Track rollers on one side of a carriage must be pressed onto their rod until the play is gone. This piece carries one such roller and makes that adjustment from above.

- Carriage plate: a 14 mm hole, 10.5 mm deep, at the floor of a well 28 mm in diameter and 9.5 mm deep. Nothing may stand above the well.
- Below the plate, in order: a sleeve 23.05 mm long with a 12.1 mm bore; the roller, 15.9 mm wide with a 12 mm bore; a thin M12 x 1.25 nut, 6 mm high.
- Adjustment: at least 0.7 mm either way.
- Load: 400 N along the axis and 690 N sideways at the roller's middle, 31 mm below the plate. The nut clamps with 8 kN.
- 800 a year.

Turning an off-centre journal moves the roller without any extra part. The shank is 13.97 mm and the journal 11.98 mm, so an offset of 0.8 mm keeps the journal inside the shank's outline with 0.2 mm to spare. The stud still drops through its hole from above and gives 0.8 mm either way.

I turn it from 42CrMo4 in two settings, one for each axis. If the journal took the side load alone, 690 N at 31 mm would be 21 N m, or about 127 MPa, which this steel carries easily.

The shank is 10 mm long in a 10.5 mm hole, so the head clamps the plate. The head is 19 mm across and 7 mm high and stays in the well. Its 10 mm hexagon socket lets a key hold the setting while the nut is tightened. A relief at the thread's upper end gives the threading tool a run-out.

The model, in CadQuery:

```python
"""Eccentric stud."""

from math import cos, radians, tan
import cadquery as cq

DRILL_POINT = 118
LEAD_IN = 0.4
ROD_Z = 50.5
ROLLER_W = 15.9
ROLLER_BORE = 12
STUD_HEAD_D, STUD_HEAD_H, STUD_KEY, STUD_SOCKET, STUD_DRILL, STUD_DRILLED = 19, 7, 10, 4.5, 10.2, 5.5
STUD_SHANK_D, STUD_SHANK_L, STUD_PLAY, ECCENTRIC = 14, 10, 0.03, 0.8
STUD_JOURNAL_D = ROLLER_BORE - 0.02  # f7
STUD_RELIEF_D = 10.2
STUD_RELIEF_W = 2.5
STUD_TAIL = 6.5
CENTRE_D = 3  # 60 degree centre hole
TOP_Z = 101.5
PLATE_T = 20
STUD_WELL_DEPTH = 9.5
STANDOFF_L = TOP_Z - PLATE_T - ROD_Z - ROLLER_W / 2
STUD_GRIP = PLATE_T - STUD_WELL_DEPTH + STANDOFF_L + ROLLER_W


def point_length(d):
    return d / 2 / tan(radians(DRILL_POINT / 2))


def half_section(*points, origin=(0, 0, 0)):
    """The outline of a round piece as (radius, z), to be revolved about z."""
    return cq.Workplane("XZ", origin=origin).polyline(points).close()


def drilled_hole(d, depth, origin):
    return half_section(
        (0, 0), (d / 2, 0), (d / 2, -depth), (0, -depth - point_length(d)), origin=origin
    ).revolve(360, (0, 0, 0), (0, 1, 0))


def hex_socket(across_flats, depth, origin):
    return (
        cq.Workplane("XY", origin=origin)
        .polygon(6, across_flats / cos(radians(30)))
        .extrude(-depth)
    )


offset = ECCENTRIC

head, shank, journal, edge = STUD_HEAD_D / 2, (STUD_SHANK_D - STUD_PLAY) / 2, STUD_JOURNAL_D / 2, LEAD_IN
tip, relief = -STUD_GRIP - STUD_TAIL, STUD_RELIEF_W - STUD_GRIP
top = (0, 0, STUD_HEAD_H)

body = half_section(
    (0, -STUD_SHANK_L),
    (shank, -STUD_SHANK_L),
    (shank, 0),
    (head, 0),
    (head, STUD_HEAD_H - 2 * edge),
    (head - 2 * edge, STUD_HEAD_H),
    (0, STUD_HEAD_H),
).revolve(360, (0, 0, 0), (0, 1, 0))

eccentric = half_section(
    (0, tip + CENTRE_D / 2 / tan(radians(30))),
    (CENTRE_D / 2, tip),
    (journal - 2 * edge, tip),
    (journal, tip + 2 * edge),
    (journal, -STUD_GRIP),
    (STUD_RELIEF_D / 2, -STUD_GRIP),
    (STUD_RELIEF_D / 2, relief),
    (journal, relief),
    (journal, -STUD_SHANK_L),
    (0, -STUD_SHANK_L),
    origin=(offset, 0, 0),
).revolve(360, (0, 0, 0), (0, 1, 0))

result = (
    body.union(eccentric)
    .cut(drilled_hole(STUD_DRILL, STUD_DRILLED, top))
    .cut(hex_socket(STUD_KEY, STUD_SOCKET, top))
)
```
